- Holds a robot elbow's servo, pinion and wheel in mesh inside a two-part nylon link. 200 a year, indoors.
- Datum: the wheel's axis, and the servo's mounting face as height 0.
- Wheel: 28 teeth, module 0.8, 23.4 mm over the tips, from height 0.5 to 7. Its shaft runs in a 15 × 24 × 5 bearing from height 7.5.
- Pinion: 14 teeth, 16.8 mm from the wheel's axis. Its 6 mm journal runs in a bush 8 mm outside and 4 long, from height 7.5.
- Servo: 24.8 mm wide, output under the pinion, case pointing away from the wheel. M2.5 threads 5 deep lie 10 and 30 mm behind the output, 9.5 to each side. Its cable sockets, 16 to 24 mm behind the output, must stay open.
- Tooth force: 357 N rated, 875 N at peak. The arm adds about 520 N on the bearing.
- The link's outer face lies at height 15 and needs some shell under it; 50 mm of width is free.

The centre distance must hold under 875 N, which printed nylon can't promise. One aluminium part therefore carries bearing, bush and servo, and both bores are milled in one piece at 16.8 mm.

The plate is 12.5 mm thick overall, which leaves 2.5 mm for the shell. Below a 5 mm floor, as thick as the bearing is wide, 7.5 mm is milled away for the gears. Two feet remain on the servo's face, with a channel between them for its plugs. The M2.5 screws sit in counterbores 4.5 mm deep, so a 12 mm screw enters the servo by 4 mm.

The end round the bearing is a 29 mm circle, 2.5 mm of wall, which the shell can locate in a round seat. Two M3 threads in the floor over the plug channel pull the tail against the shell.

The weak spot is the web between bearing and bush: 16.8 − 12 − 4 = 0.8 mm.

CAD program (CadQuery, mm):

```python
"""Swing gear plate."""

import cadquery as cq

SERVO_W = 24.8
SERVO_HOLES = [(x, y) for x in (-10, -30) for y in (-9.5, 9.5)]
MODULE = 0.8
GEAR_W = 6.5
GEAR_GAP = 0.5
PINION_TEETH = 14
SWING_TEETH = 28
GEAR_ROOM = GEAR_W + 2 * GEAR_GAP
GEAR_PLATE_T, PINION_BUSH, SERVO_CBORE = GEAR_ROOM + 5, (6, 8, 4), (5, 4.5)  # bush: bore, outside, length; counterbore: diameter, depth
BEARINGS = {"6801": (12, 21, 5), "6802": (15, 24, 5), "6003": (17, 35, 10)}  # bore, outside, width
TIGHT = 0.01
CLEARANCE = {2: 2.4, 2.5: 2.9, 3: 3.4, 4: 4.5, 5: 5.5}
FAR = 70
PLATE_HALF = SERVO_W / 2 + 0.4
NOSE_D = 29


def centres(teeth):
    """Distance from a servo's pinion to a wheel."""
    return MODULE * (PINION_TEETH + teeth) / 2


def mirrored(points):
    """An outline that is symmetric about y = 0, from its upper half."""
    return [*points, *((x, -y) for x, y in reversed(points))]


x = -centres(SWING_TEETH)
body = mirrored([(0, 9), (x - 5, PLATE_HALF), (x - 34, PLATE_HALF)])
rooms = [(x - 7.3, FAR), (x - 25, x - 15)]
screws = [(x + dx, dy) for dx, dy in SERVO_HOLES]
anchors = [(x - 20, y) for y in (-7, 7)]
seat = BEARINGS["6802"][1] - TIGHT

plate = (
    cq.Workplane("XY")
    .circle(NOSE_D / 2)
    .extrude(GEAR_PLATE_T)
    .union(cq.Workplane("XY").polyline(body).close().extrude(GEAR_PLATE_T))
    .edges("|Z and (not <X) and (not >X)")
    .fillet(5.5)
    .edges("|Z and <X")
    .fillet(2)
)

for start, end in rooms:
    room = cq.Workplane("XY").box(end - start, 2 * FAR, GEAR_ROOM, centered=(False, True, False))
    plate = plate.cut(room.translate((start, 0, 0)))

# threads are plain, at their major diameter
result = (
    plate.faces(">Z")
    .workplane(origin=(0, 0, 0))
    .pushPoints([(0, 0)])
    .cskHole(seat, seat + 0.6, 90)
    .pushPoints([(x, 0)])
    .cskHole(PINION_BUSH[1], PINION_BUSH[1] + 0.6, 90)
    .pushPoints(screws)
    .cboreHole(CLEARANCE[2.5], *SERVO_CBORE)
    .pushPoints(anchors)
    .hole(3)
)
```
